- Raised roof over the pilot's camera of a small quadcopter; it also carries the radio receiver and, for some pilots, a 45 g recording camera.
- Measured from the craft's centre, nose toward -y: M2.5 supports at (±10.5, -69.5) and (±16.5, -36).
- From below, a bracket's tongue, 6 x 1 mm and leaning back 10 degrees, enters at y = -61.4 and passes on frontal hits. It must not stand proud on top.
- On top, two upright cheeks, 1.5 mm thick, at x = ±11.75, with 5 mm tabs 1.5 mm deep at y = -55 and -39.
- The camera's lens reaches y = -79 and wants cover.
- A cable rises at y = -25, behind the plate.
- 99 mm propellers turn just below this level about (±65, -69).
- Load: 5 N down in a hard landing. The receiver's aerials lie just above.
- 1,000 needed yearly.

Cover for the lens sets the front, and the rising cable sets the back: the plate runs from y = -79 to -31. Its sides are scalloped at 51 mm radius about the front motors, which keeps it outside the propeller discs and leaves 28 mm at the narrowest.

The material is phenolic laminate, since a conducting plate would upset aerials just above it. With 5 N midway between supports 33.5 mm apart, the moment is 42 N mm. The weakest section runs through the tongue's slot, where about 21.5 mm of width is left. Even the full moment there gives only 5 MPa at 1.5 mm thickness.

Routing suits a flat piece with slots. The tongue's slot is 7.6 x 1.5 mm, wider than the 1 mm sheet because the tongue passes through at a slant. The cheeks' slots are 1.7 mm wide with round ends; their tabs are as deep as the plate is thick, so they end flush. The rear corners are rounded to 4 mm.

CAD program (CadQuery, mm):

```python
"""Nose plate."""

from math import cos, radians, sin, tan
import cadquery as cq

SIDES = (1, -1)
MOTOR_X, MOTOR_Y = 65, 69
PLATE_T = 1.5
HALF_W = 22
NOSE_Y = -79.5
NOSE_ANGLE = 20
SCALLOP_R = 51
CORNER_R, BLEND_R = 4, 8
NOSE_REAR = -31
POST_X, POST_Y = 16.5, 36
NOSE_POST_X, NOSE_POST_Y = 10.5, -69.5
FRAME_HOLE = 2.7
TAB_L, TAB_PLAY = 5, 0.2
CHEEK_X = 11.75
CHEEK_TABS = (-55, -39)
PIVOT_Y, CAMERA_TILT = -57, 10
MOUNT_T = 1
MOUNT_WEB = -6
MOUNT_HIGH = 10.9
TONGUE_L = 1.6
TONGUE_SLOT = (7.6, 1.5)
MOTORS = [(x * MOTOR_X, -MOTOR_Y) for x in SIDES]
POSTS = [(x * POST_X, -POST_Y) for x in SIDES]
NOSE_POSTS = [(x * NOSE_POST_X, NOSE_POST_Y) for x in SIDES]


def is_blend(edge):
    """The nose point, and where the scallops run out into the straight sides."""
    c = edge.Center()
    return abs(c.x) < 1 or (abs(c.x) > HALF_W - 1 and c.y < NOSE_REAR - 1)


def is_corner(edge):
    """The rear corners, and where the scallops meet the nose."""
    c = edge.Center()
    return c.y > NOSE_REAR - 1 or 10 < abs(c.x) < 16


# Pointed at the nose, and scalloped round the two front propeller discs
shoulder = NOSE_Y + HALF_W * tan(radians(NOSE_ANGLE))
nose = (
    cq.Workplane("XY")
    .polyline([
        (0, NOSE_Y),
        (HALF_W, shoulder),
        (HALF_W, NOSE_REAR),
        (-HALF_W, NOSE_REAR),
        (-HALF_W, shoulder),
    ])
    .close()
    .extrude(PLATE_T)
    .cut(cq.Workplane("XY").pushPoints(MOTORS).circle(SCALLOP_R).extrude(PLATE_T))
)
nose = nose.edges("|Z").filter(is_blend).fillet(BLEND_R)
nose = nose.edges("|Z").filter(is_corner).fillet(CORNER_R)

# Slots with round ends, for the tabs of two upright plates
tab_w = PLATE_T + TAB_PLAY
tabs = [(s * CHEEK_X, y) for s in SIDES for y in CHEEK_TABS]

# The camera mount's tongue, tilted about the pivot
tilt = radians(CAMERA_TILT)
tongue_y = (
    PIVOT_Y
    + (MOUNT_WEB - MOUNT_T / 2) * cos(tilt)
    + (MOUNT_HIGH + TONGUE_L / 2) * sin(tilt)
)

nose = (
    nose.faces(">Z").workplane(origin=(0, 0, 0))
    .pushPoints(POSTS + NOSE_POSTS)
    .hole(FRAME_HOLE)
    .pushPoints(tabs)
    .slot2D(TAB_L + tab_w, tab_w, 90)
    .cutThruAll()
    .pushPoints([(0, tongue_y)])
    .slot2D(*TONGUE_SLOT)
    .cutThruAll()
)

result = nose
```
